Three motor wires run under each arm of a quadcopter, and propeller blades sweep below them. This part holds the wires where the arm enters the frame.

Datum: axis of the arm's M3 bolt, at the underside of the frame plate; distances in mm.

- The bolt stands 6 out of the plate. Round it lies a fixed nut head, 5.6 across and 1.5 high.
- The plate is 2 thick and ends square, 7 outboard of the axis. The arm runs on above it.
- The wires have soft silicone sleeves, 2 in diameter. They pass at 6.05 and 3.95 on one side of the bolt and at 3.95 on the other. On half the arms the sides are swapped.
- The wires must not creep outward, nor the part turn.
- The bolt's clamping of the arm must not depend on this part.
- Blade tips pass 19 below the plate.
- Four per craft, 800 a year.

The part is small, with channels and pockets on both faces, so it is printed in PA12 powder.

It goes over the bolt's free end and is held by a second nut. A 1.7 mm web under that nut bears on the fixed nut's head. If the nylon creeps, the arm's own clamping is unchanged.

A lip rises 1.7 mm past the plate's square end, 0.3 mm clear of it, and stops the guide from turning.

There is a channel on each side of the bolt, 4.4 mm wide and 2.3 mm deep. Either takes two wires or one, so the same guide fits both hands. A low rib across the channels leaves 1.7 mm for a 2 mm wire and pinches its sleeve by 0.3 mm.

The body is 16.8 mm wide and reaches 5.6 mm below the plate, far above the blades. Its lower edges slope inward, and an 8.4 mm pocket leaves room for a nut driver.

CAD program (CadQuery, mm):

```python
"""Wire guide. Hooks over the frame plate's end, leads the phase wires past the root bolt and grips them; it takes none of the arm's clamping force.

x runs outboard from the bolt's axis, z up from the arm's top face; the plate's underside, the brief's datum, lies at z = -6."""

import cadquery as cq

M3_LOOSE = 3.5
M3_NUT = (5.5, 2.4)
NUT_DRIVER_D = 8.4
PRESS_NUT_D = 5.56
PRESS_NUT_T = 1.5
ARM_T = 4
ROOT_BOLT_UV = (73, 2.5)
STUB_END = 80
PLATE_T = 2
MAIN_TOP = -ARM_T
MAIN_UNDER = -ARM_T - PLATE_T
GAP = 0.3
GUIDE_U, GUIDE_W, GUIDE_UNDER, GUIDE_NUT = (65, 85), 16.8, -11.6, -9.2
PHASE_D, PHASE_GRIP, PHASE_LANES = 2, 1.7, (-6.05, -3.95, 3.95)  # 18 AWG, from the root bolt's line

u0, u1, end = (u - ROOT_BOLT_UV[0] for u in (*GUIDE_U, STUB_END + GAP))

section = (
    cq.Workplane("YZ", origin=(u0, 0, 0))
    .polyline([
        (GUIDE_W / 2, MAIN_TOP - GAP),
        (GUIDE_W / 2, GUIDE_NUT + 0.2),
        (4.2, GUIDE_UNDER),
        (-4.2, GUIDE_UNDER),
        (-GUIDE_W / 2, GUIDE_NUT + 0.2),
        (-GUIDE_W / 2, MAIN_TOP - GAP),
    ])
    .close()
    .extrude(u1 - u0)
    .edges("|X").edges("<<Z[-2]").fillet(2)
    .edges("|X").edges("<Z").fillet(3)
)
side = (
    cq.Workplane("XZ")
    .polyline([
        (u0, 0),
        (u0, GUIDE_NUT + 1),
        (-4.6, GUIDE_UNDER - 0.1),
        (4.6, GUIDE_UNDER - 0.1),
        (u1, MAIN_TOP - 1),
        (u1, 0),
    ])
    .close()
    .extrude(GUIDE_W, both=True)
    .edges("|Y").edges("<<Z[-2]").fillet(3)
    .edges("|Y").edges("<Z").fillet(5)
)
plate = cq.Workplane("XY", origin=(u0, 0, MAIN_UNDER)).box(
    end - u0, 2 * GUIDE_W, -MAIN_UNDER, centered=(False, True, False)
)
channels = (  # two channels
    cq.Workplane("XY", origin=(0, 0, MAIN_UNDER - PHASE_D - 0.3))
    .rarray(1, -PHASE_LANES[0] - PHASE_LANES[1], 1, 2)
    .rect(2 * (u1 - u0), PHASE_LANES[1] - PHASE_LANES[0] + PHASE_D + GAP)
    .extrude(-GUIDE_NUT)
)
rib = (  # a rib pinches the wires' silicone
    cq.Workplane("XY", origin=(u0 + 2.5, 0, MAIN_UNDER - PHASE_GRIP))
    .rect(1.5, GUIDE_W - 1.4)
    .extrude(-0.8)
)

# the web under the guide's nut bears on the press nut
bolt_hole = (
    cq.Workplane("XY", origin=(0, 0, MAIN_UNDER))
    .circle(M3_LOOSE / 2)
    .extrude(GUIDE_UNDER - MAIN_UNDER)
)
press_nut = (
    cq.Workplane("XY", origin=(0, 0, MAIN_UNDER))
    .circle(PRESS_NUT_D / 2 + GAP)
    .extrude(-PRESS_NUT_T)
)
nut = (
    cq.Workplane("XY", origin=(0, 0, GUIDE_NUT))
    .circle(NUT_DRIVER_D / 2)
    .extrude(-M3_NUT[1])
)

result = (
    section.intersect(side)
    .cut(plate)
    .cut(channels)
    .union(rib)
    .cut(bolt_hole)
    .cut(press_nut)
    .cut(nut)
)
```
